One conductor takes phase A, 100 A continuous, from a plug jaw behind a switch box to a bolted terminal inside it.

Datum: the jaw's centre line where it crosses the outside of the box back. The jaw is two sprung leaves, 13 wide, riveted on either side of your conductor and 3 mm apart there. Their 3.1 mm rivet holes are 9.5 and 16.5 behind the back. The leaves part from the conductor about 21 behind, and the busway bar enters beyond 30.

The terminal is an M5 bolt, 33.5 above and 16 to the handle side of the datum. The switch's contact is bolted there on the door side of your conductor; its seat faces the back, 19 in front of the outside of the back. An insulating rib stands 9 to the other side. A fixed insulating pad backs your conductor 19 in front of the back, from 5.5 to 17.5 above the datum and from 3.5 on the rib's side to 1 on the handle side. Plugging on pushes the jaw toward the door. It sits in still air at up to 40 °C outside the box. Quantity: 3,000 a year.

Still air and 100 A call for copper at around 3 A/mm². The jaw sets 13 x 3 mm, which is 39 mm² or 2.6 A/mm². I cut the strap from 3 mm copper ETP, bend it once and silver it; one bend and a flat pattern need no die.

The nose runs 26 mm behind the back, past both rivets, with a chamfered end. Forward of the back it steps 4 mm toward the terminal side. Across that slant the width is 11.6, or 35 mm²: 2.9 A/mm², the narrowest plain section.

It then bends upward with a 3 mm inside radius, one thickness, and lies flat between 16 and 19 in front of the back. That flat run is an L: up 13 wide, then across 14 wide to a 5.5 hole for the M5. Its edge stays 6.5 mm from the rib. Its front face meets the pad, which takes the push of plugging on.

CAD program (FreeCAD, mm):

```python
"""Line strap A.

X runs toward the handle side, Y up and Z toward the door, with Z = 0 on the outside of the back.
The brief's datum is at (48.5, 386.5, 0). The names y and z stand for places along X and Y.
"""

import math

import FreeCAD as App
import Part
from FreeCAD import Vector

CENTRE = 20.5  # y of the middle pole
M5_CLEAR = 5.5
JAWS = [((-2.5, 48.5)[i % 2], 405.5 - 19 * i) for i in range(4)]
JAW_W = 13
JAW_RIVETS = (9.5, 16.5)
JAW_RIVET_D = 3
BAR_T, STRAP_X, STRAP_NOSE, STRAP_STEP = 3, 16, 26, 4  # straps of 39 mm2
PIVOT = Vector(51, 339, 0)
POLE_PITCH = 44
POLES = [CENTRE + POLE_PITCH * i for i in (1, 0, -1)]
CLIP_TAIL = 27
FIXED_Z = PIVOT.y + 54
TERMINAL_Z = FIXED_Z + CLIP_TAIL


def outline(*corners):
    """Polygon; a third number rounds that corner."""
    points = [Vector(corner[0], corner[1], 0) for corner in corners]
    ends, arcs = [], []
    for i, corner in enumerate(corners):
        p = points[i]
        if len(corner) == 2:
            ends.append((p, p))
            arcs.append(None)
            continue
        r = corner[2]
        back = (points[i - 1] - p).normalize()
        ahead = (points[(i + 1) % len(points)] - p).normalize()
        angle = back.getAngle(ahead) / 2
        first = p + back * (r / math.tan(angle))
        last = p + ahead * (r / math.tan(angle))
        middle = p + (back + ahead).normalize() * (r / math.sin(angle) - r)
        ends.append((first, last))
        arcs.append(Part.Arc(first, middle, last).toShape())
    edges = []
    for i, arc in enumerate(arcs):
        edges.append(Part.LineSegment(ends[i - 1][1], ends[i][0]).toShape())
        if arc:
            edges.append(arc)
    return Part.Face(Part.Wire(edges))


def strap_leg():
    """The flat run, from the strap's bend to its terminal"""
    left, right, start = y + step - JAW_W / 2, y + step + JAW_W / 2, z + 1.5 * BAR_T
    low, high = TERMINAL_Z - 7, TERMINAL_Z + 7
    pole = POLES[0]
    face = outline((left, start), (right, start), (right, low), (pole + 7.5, low, 3), (pole + 7.5, high, 3), (left, high, 3))
    face.translate(Vector(0, 0, STRAP_X))
    leg = face.extrude(Vector(0, 0, BAR_T))
    return leg.cut(Part.makeCylinder(M5_CLEAR / 2, BAR_T, Vector(pole, TERMINAL_Z, STRAP_X)))


(y, z), step = JAWS[1], STRAP_STEP
half, bend = JAW_W / 2, STRAP_X - BAR_T
front, back = z - BAR_T / 2, z + BAR_T / 2

# jaw plate, upright
edge = [(0, -STRAP_NOSE), (0, 2), (step, 10), (step, bend)]
face = outline(*[(x + half, d) for x, d in edge], *[(x - half, d) for x, d in reversed(edge)])
face.Placement = App.Placement(Vector(y, front, 0), App.Rotation(Vector(1, 0, 0), 90))
strap = face.extrude(Vector(0, BAR_T, 0))
nose = [e for e in strap.Edges
        if abs(e.CenterOfMass.z + STRAP_NOSE) < 0.01 and abs(e.CenterOfMass.y - z) < 0.01]
strap = strap.makeChamfer(2, nose)
for x in JAW_RIVETS:
    strap = strap.cut(Part.makeCylinder(JAW_RIVET_D / 2 + 0.05, BAR_T, Vector(y, front, -x), Vector(0, 1, 0)))

# bend, with an inside radius of BAR_T
top, end = STRAP_X + BAR_T, z + 2 * BAR_T
face = outline((front, bend - 1), (front, top, 2 * BAR_T), (end, top),
               (end, STRAP_X), (back, STRAP_X, BAR_T), (back, bend - 1))
face.Placement = App.Placement(Vector(y + step - half, 0, 0), App.Rotation(Vector(1, 1, 1), 120))
elbow = face.extrude(Vector(JAW_W, 0, 0))

result = strap.multiFuse([elbow, strap_leg()]).removeSplitter()
Part.show(result)
```
